A mower blade 0.6 mm thick, with a 6.3 mm hole, must swing freely on this screw under a plastic disc. From the disc's underside, a 6.1 mm bore runs up 3.3 mm to the face of a captive steel M4 lock nut, 5 mm high. Below the disc there are 3.6 mm before the screw would stand out under the blade guard. At 3,000 rpm the blade pulls sideways with 20 N, and stones add blows. The owner undoes the screw from below with a hex key, in wet and dirt. Each mower has three, which makes 90,000 a year.

The screw must be tight while the blade stays loose, and the plastic must not be squeezed. A 6 mm shoulder, 4.5 mm long, does all three. It passes through blade and disc and seats on the steel nut, which leaves a slot of 4.5 - 3.3 = 1.2 mm for the blade.

The head is 9.5 mm across to hold the blade, and 2.2 mm high, so it ends 3.4 mm below the disc. Its rim is coned, and its hex socket is 2.5 mm across flats.

Between shoulder and thread, a relief of 3.1 mm lets the shoulder seat fully. It is also the weakest section: 20 N at 4.2 mm gives about 29 MPa, even if the disc's bore gives no support. The 6.5 mm end reaches right through the nut's locking part.

Cold heading in stainless 304 suits the number and all of the shape but the relief. That is narrower than the thread's blank of about 3.5 mm, so it is turned in after heading, and then the thread is rolled.

CAD program (build123d, mm):

```python
"""Blade screw, head down. z = 0 is the nut's face, where the shoulder seats, 3.3 above the disc's underside."""

import math
from build123d import *

def polar(radius, angle):
    return radius * math.cos(math.radians(angle)), radius * math.sin(math.radians(angle))


def ring_of(radius, count, first=0):
    return [polar(radius, first + 360 * k / count) for k in range(count)]


BLADE_SCREW = (9.5, 2.2, 6, 4.5, 6.5)  # head, its height, shoulder, its height, length of the M4 end with its relief
BLADE_SOCKET, BLADE_RELIEF = (2.5, 1.8), (3.1, 0.9)


def outline(corners, inset=0, z=0):
    """A closed outline through corners (x, y, radius), moved in by inset. Radii that would overlap are cut back."""
    points = [Vector(c[0], c[1], z) for c in corners]
    sides = [b - a for a, b in zip(points, points[1:] + points[:1])]
    hand = math.copysign(1, sum(p.cross(side).Z for p, side in zip(points, sides)))
    bends = [math.atan2(sides[k - 1].cross(side).Z, sides[k - 1].dot(side)) for k, side in enumerate(sides)]
    radii = [c[2] if len(c) > 2 else 0 for c in corners]
    runs = [radius * math.tan(abs(bend) / 2) for radius, bend in zip(radii, bends)]
    room = [min(1, 0.95 * side.length / (a + b)) if a + b else 1 for side, a, b in zip(sides, runs, runs[1:] + runs[:1])]
    turns = []
    for k, bend in enumerate(bends):
        come, go = sides[k - 1].normalized(), sides[k].normalized()
        left = Vector(-come.Y - go.Y, come.X + go.X).normalized()
        tip = points[k] + left * (hand * inset / math.cos(bend / 2))
        radius = max(radii[k] * min(room[k - 1], room[k]) - inset * math.copysign(1, bend * hand), 0.4) if radii[k] else 0
        run = radius * math.tan(abs(bend) / 2)
        turns.append((tip - come * run, tip + left * math.copysign(radius / math.cos(bend / 2) - radius, bend), tip + go * run, radius))
    edges = []
    for (start, middle, end, radius), following in zip(turns, turns[1:] + turns[:1]):
        edges += [Edge.make_three_point_arc(start, middle, end)] if radius else []
        edges.append(Edge.make_line(end, following[0]))
    return Wire(edges)


def slab(corners, *levels, on=Plane.XY):
    """An extrusion of the outline through levels: heights, or (height, inset) for draft, steps and chamfers."""
    levels = [level if isinstance(level, tuple) else (level, 0) for level in levels]
    if len(levels) == 2 and levels[0][1] == levels[1][1]:
        return Solid.extrude(Face(on * outline(corners, levels[0][1], levels[0][0])), on.z_dir * (levels[1][0] - levels[0][0]))
    return Solid.make_loft([on * outline(corners, inset, z) for z, inset in levels], ruled=True)


def turned(profile, x=0, y=0, on=Plane.XY):
    """The closed profile (radius, height), revolved about the upright through x, y."""
    section = Face(Wire.make_polygon([(x + r, y, z) for r, z in profile]))
    return Solid.revolve(section, 360, Axis((x, y, 0), (0, 0, 1))).transform_shape(on.reverse_transform)


def rod(x, y, *levels, on=Plane.XY):
    """A round through levels (height, diameter)."""
    return turned([(0, levels[0][0]), *[(d / 2, z) for z, d in levels], (0, levels[-1][0])], x, y, on)


def hexagon(flats, x=0, y=0, first=0):
    return [(x + u, y + v) for u, v in ring_of(flats / math.sqrt(3), 6, first)]


def cut(*tools):
    add(list(tools), mode=Mode.SUBTRACT)


(head, high, shoulder, step, thread), (relief_d, relief) = BLADE_SCREW, BLADE_RELIEF
with BuildPart() as screw:
    add(rod(0, 0, (-step - high, head - 2), (-step - high + 1, head), (-step, head), (-step, shoulder), (0, shoulder), (0, relief_d), (relief, relief_d), (relief, 4),
            (thread - 0.4, 4), (thread, 3.2)))
    cut(slab(hexagon(BLADE_SOCKET[0]), -step - high - 1, -step - high + BLADE_SOCKET[1]))

result = screw.part
```
